One half of the wall round a robot's equipment cabinet. From the cabinet's centre, x to the left and y to the rear, in mm:

- The deck follows this outline, and the cabinet floor runs 1.52 inside it: (−58, −319), (58, −319), (165, −285), (204, −233), (219, −165), (219, 155), (200, 220), (146, 276), (58, 304).
- The other half closes the rest, with the rear face; no seam may cross a flat face.
- The skins below end 370 above the floor. The deck's underside is at 610.
- M4 threads in the cabinet floor's edge, at height 387, with axes that cross the outline squarely at: (207, −221), (219, −143), (219, 133), (154, 267), (71, 300). One in the plate under the deck, whose edge there also lies 1.52 inside, at height 600: (71, 300).
- A hand or knee pushes the front face with 100 N, 25 below its top. A strip on the other half backs its free edge at (−58, −319).
- Welded on afterwards, from inside: seven tabs at the top edge, two of them on the front face, which screw to the deck; a tab for the earth lead; and a strip at (58, 304), which backs the other half.
- Wiped down daily.
- 50 a year.

Daily wiping and a visible surface call for stainless 304, polished, with no paint to wear off. The outline is all straight facets, so one laser-cut strip with seven bends makes the whole half on a press brake.

It runs from the front face's far corner round to the rear face's near one. Both seams then fall in creases, where they hardly show. Each end is cut 0.6 mm short, so that the halves don't clash.

For the push I count a 60 mm high strip across the 116 mm front face: 100 × 116 / 4 = 2,900 N mm. At 1.52 mm thick that is 125 MPa, under the 205 or so at which 304 yields.

The wall is 238 mm high and starts at 372, 2 mm above the skins, so it hides the edge of the cabinet floor. Six 4.5 mm holes take the M4 screws.

CAD program (OpenSCAD, mm):

```openscad
// Left wall. The left half takes the front facet and the right half the rear one, so both seams lie in creases.

$fn = 96;

BASE_HIGH = 383;
DECK_Z = 613;
DECK_T = 3.04;
WALL_T = 1.52;
WALL_LOW = 372;
WALL_BEND_R = 2;
FRONT_FACETS = [[58, 319], [165, 285], [204, 233], [219, 165]];  // corners of one half of the wall's outside
REAR_FACETS = [[58, 304], [146, 276], [200, 220], [219, 155]];
FLOOR_T = 7.94;
ARM_PLATE_T = 19.05;
WALL_TOP = DECK_Z - DECK_T;
ARM_PLATE_Z = WALL_TOP - ARM_PLATE_T;
CLEAR = 4.5;  // M4
SEAM_GAP = 0.6;  // taken off each end of the wall
BEND_STEPS = 12;
eps = 0.2;

WALL_CORNERS = concat(
    [[-FRONT_FACETS[0].x, -FRONT_FACETS[0].y]],
    [for (c = FRONT_FACETS) [c.x, -c.y]],
    [for (i = [len(REAR_FACETS) - 1 : -1 : 0]) REAR_FACETS[i]]
);  // anticlockwise, from the front facet's left end
WALL_SCREW_SPOTS = [[3, 12], [4, 22], [4, -22], [6, -12]];  // facet, and how far along it from its start or end
REAR_SCREW_SPOT = [7, -14];  // into the floor and the arm plate

function way(a, b) = (b - a) / norm(b - a);
function heading(a, b) = atan2(b.y - a.y, b.x - a.x);
function inward(a, b) = let (w = way(a, b)) [-w.y, w.x];
function reversed(list) = [for (i = [len(list) - 1 : -1 : 0]) list[i]];

// The line of corners moved inward by inset, with its bends rounded to radius.
function bent_line(line, inset, radius) =
    let (last = len(line) - 1)
    concat(
        [line[0] + inset * inward(line[0], line[1])],
        [for (i = [1 : last - 1])
            let (
                m = inward(line[i - 1], line[i]),
                n = inward(line[i], line[i + 1]),
                centre = line[i] + (m + n) * (inset + radius) / (1 + m * n),
                from = heading(line[i - 1], line[i]) - 90,
                to = heading(line[i], line[i + 1]) - 90
            )
            for (k = [0 : BEND_STEPS])
                let (a = from + (to - from) * k / BEND_STEPS)
                centre + radius * [cos(a), sin(a)]],
        [line[last] + inset * inward(line[last - 1], line[last])]
    );

// Section of a sheet of thickness t that lies left of a line of corners, bent with inside radius r.
module bent(corners, t, r) {
    last = len(corners) - 1;
    line = [for (i = [0 : last])
        i == 0 ? corners[0] + SEAM_GAP * way(corners[0], corners[1])
        : i == last ? corners[last] + SEAM_GAP * way(corners[last], corners[last - 1])
        : corners[i]];
    polygon(concat(bent_line(line, 0, r + t), reversed(bent_line(line, t, r))));
}

// A place on the outside of the wall, with z pointing out.
module on_wall(facet, along, z) {
    a = WALL_CORNERS[facet];
    b = WALL_CORNERS[facet + 1];
    spot = (along > 0 ? a : b) + along * way(a, b);
    translate([spot.x, spot.y, z])
        rotate([0, 90, heading(a, b) - 90])
            children();
}

module screw_hole() {
    translate([0, 0, -WALL_T - eps])
        cylinder(d = CLEAR, h = WALL_T + 2 * eps);
}

module floor_screws() {
    for (spot = concat(WALL_SCREW_SPOTS, [REAR_SCREW_SPOT]))
        on_wall(spot[0], spot[1], BASE_HIGH + FLOOR_T / 2)
            screw_hole();
}

module plate_screws() {
    on_wall(REAR_SCREW_SPOT[0], REAR_SCREW_SPOT[1], ARM_PLATE_Z + ARM_PLATE_T / 2)
        screw_hole();
}

difference() {
    translate([0, 0, WALL_LOW])
        linear_extrude(WALL_TOP - WALL_LOW)
            bent(WALL_CORNERS, WALL_T, WALL_BEND_R);
    floor_screws();
    plate_screws();
}
```
